Twelve copper fingers stand in a ring on a moving contact and grip a pin. This part spaces them and keeps their heels in place.

- It lies on the end face of the contact's nose, 20 mm across, which is the datum. A stop, 25 mm across, clamps it there with an M8 stem, before the fingers go in. The stem is necked to 6 mm where it passes the comb. The contact has a shoulder, 39 mm across, 5 mm below the datum.
- The fingers are 4 mm thick, 30° apart. Their heels reach in to 10 mm from the axis and end 0.2 mm below the datum. Above it, the fingers' inner edges stand 13 mm from the axis. Their toes grip the pin, 18 mm across, some 26 mm above the datum.
- The fingers must be free to rock on their heels as the pin enters and leaves.
- A coil spring of 36 mm inside diameter surrounds them.
- As the switch opens, friction on the pin drags the fingers off the nose: 12 x 21 N x 0.3 = 76 N.
- Dry SF6 with arc products; no service for life.
- 1,500 a year.

A flat star does both jobs. Its twelve slots space the fingers, and the disc inside the slots covers their heels.

The slots are 4.3 mm wide, which gives each finger 0.15 mm a side: enough to rock. This spaces the heels, but not the toes. These are 0.8 mm apart and touch if a finger leans sideways by 2°, and a slot only 2 mm deep allows several degrees. Two toes that touch do no harm, as they carry the same voltage and the spring still presses each on the pin. The slots' floors lie 12.3 mm from the axis. The disc thus overlaps each heel by 2.3 mm, against a pull of some 6 N, and still clears the finger's inner edge.

Between the slots stand teeth that are 2.2 mm wide at the root. They end at 34 mm across, 1 mm inside the spring, so they cannot catch its coils while the comb is central. The central hole is 8.2 mm, to let the M8 thread through.

That hole does not centre the comb. Once the stop is home, its 6 mm neck stands in the hole, and the comb, if left free, could be clamped 1.1 mm off centre. The slots' floors, 0.7 mm from the fingers, would then foul them, and the teeth would touch the spring. A smaller hole would not pass the thread, so a setting ring holds the comb while the stop is tightened. Bored 39.1 mm for the contact's shoulder and 34.2 mm for the teeth, it centres the comb within 0.2 mm, and it is lifted off before the fingers go in. The ring is a bench tool that serves every comb, so the model below has only the comb.

The comb is laser-cut from 2 mm stainless sheet, which needs no die for 1,500 a year. Tumbling takes off the burrs, which would otherwise scrape the fingers as they move.

The model, in build123d:

```python
"""Finger comb."""

from build123d import *

FINGERS = 12
FINGER_T = 4
FINGER_IN = 13
COMB_D = 34
COMB_T = 2
STOP_THREAD = 8


def make_ring(outside, bore, length):
    with BuildPart() as p:
        with BuildSketch():
            Circle(outside / 2)
            Circle(bore / 2, mode=Mode.SUBTRACT)
        extrude(amount=length)
    return p.part


with BuildPart() as p:
    add(make_ring(COMB_D, STOP_THREAD + 0.2, COMB_T))  # the hole passes the stop's thread; a setting ring centres the comb
    with PolarLocations(FINGER_IN - 0.7, FINGERS):
        Box(COMB_D, FINGER_T + 0.3, COMB_T, align=(Align.MIN, Align.CENTER, Align.MIN), mode=Mode.SUBTRACT)

result = p.part
```
